A hand-held brass sextant of about 2 kg is laid face up on a varnished chart table and stands on three of these. Each fits an M4 tapped hole, 7.3 mm deep, in a flat boss 12 mm across on the frame's underside. The handle hangs 50 mm below that underside and must stay at least 5 mm clear of the table, while the case leaves 70 mm under the frame. Setting the instrument down carelessly can put 40 N on one leg, up to 20° off its axis. It lives in salt air, and 600 are needed a year.

The handle and the case leave a length between 55 and 70 mm, and 57 mm keeps the handle 7 mm off the table. All three must match, or the frame lies tilted, so length is the dimension to hold.

The leg is turned from C360 brass bar, which cuts cleanly, stands salt air and takes a polish. It tapers from 6.8 mm at the frame to 4.4 mm at the foot, as the bending grows toward the frame. The sideways part of 40 N at 20° is 13.7 N. Over 57 mm that gives 780 N·mm: 25 MPa at the thick end, and 780/3.4/7.5 = 31 MPa in the core of the stud.

The M4 stud is 5.2 mm long, so it can't bottom in the hole before the shoulder seats. A relief behind the thread lets that shoulder lie flat. The foot is a 2.2 mm radius, with no edge to mark the varnish.

The model, in CadQuery:

```python
"""Leg."""

import math

import cadquery as cq

PITCH = {1.6: 0.35, 2: 0.4, 2.5: 0.45, 3: 0.5, 4: 0.7, 5: 0.8}
FACE = 65  # height of the frame's upper face over the table, which is z = 0
DEPTH = 8  # of the frame, from that face to the underside where the leg seats
LEG_TIP = 2.2
STUD_L = 5.2


def relief(pitch):
    return max(1.5 * pitch, 1)


def stud(d, shoulder, length, pitch=None):
    """Half section of a thread from its shoulder to its tip: relief, thread, chamfer. A negative length points down."""
    pitch, way = pitch or PITCH[d], length / abs(length)
    root, start, tip = d / 2 - 0.65 * pitch, shoulder + way * relief(pitch), shoulder + length
    return [(root, shoulder), (root, start), (d / 2, start), (d / 2, tip - way * 0.65 * pitch), (root, tip)]


length = FACE - DEPTH
half = LEG_TIP * math.sqrt(0.5)
leg = (
    cq.Workplane("XZ")
    .moveTo(0, 0)
    .threePointArc((half, LEG_TIP - half), (LEG_TIP, LEG_TIP))
    .polyline([(3.4, length), *stud(4, length, STUD_L), (0, length + STUD_L)], includeCurrent=True)
    .close()
    .revolve(360, (0, 0), (0, 1))
)

result = leg
```
